Two equal links, side by side, push the tilting head of a glazing robot, so 240 are made a year. Each joins two parallel 20 mm pins whose centres are 205 mm apart, and turns on them in plain bushes of 20 × 23 × 10 mm pressed into the link. Along the head's pin it has 10.7 mm, between a shim and a circlip; along the other pin 11 mm, between the actuator's eye and a rocker plate. At one end of the travel the line between the pins passes 46 mm from the axis of a hub of 22 mm radius. The worst pane puts 42 kN on the pair in compression, with slow movement outdoors.

Each link carries 21 kN. On a bush of 20 × 10 mm that is 105 MPa, high but slow, so the link takes the full 10 mm that the bush needs and leaves side play of 0.7 mm at the circlip and 1 mm at the rocker plate.

A flat bar with round ends does the job, laser-cut from 10 mm S355. The passing hub allows a half-width of 24 mm; I take 21, which keeps 3 mm clear. The shank then sees 21,000 / (42 × 10) = 50 MPa. Round each 23 mm bore stay 9.5 mm of steel, so even if the load reversed, the eye would see 21,000 / 190 = 110 MPa. Both bores are reamed, because they set the centre distance and hold the bushes, and are masked for zinc plating.

CAD program (CadQuery, mm):

```python
"""Tilt link."""

import cadquery as cq

LINK_L = 205
LINK_T = 10

result = (
    cq.Workplane("YZ")
    .center(LINK_L / 2, 0)
    .slot2D(LINK_L + 2 * 21, 2 * 21)
    .pushPoints([(-LINK_L / 2, 0), (LINK_L / 2, 0)])
    .circle(23 / 2)  # takes two bushes 20 x 23
    .extrude(LINK_T / 2, both=True)
)
```
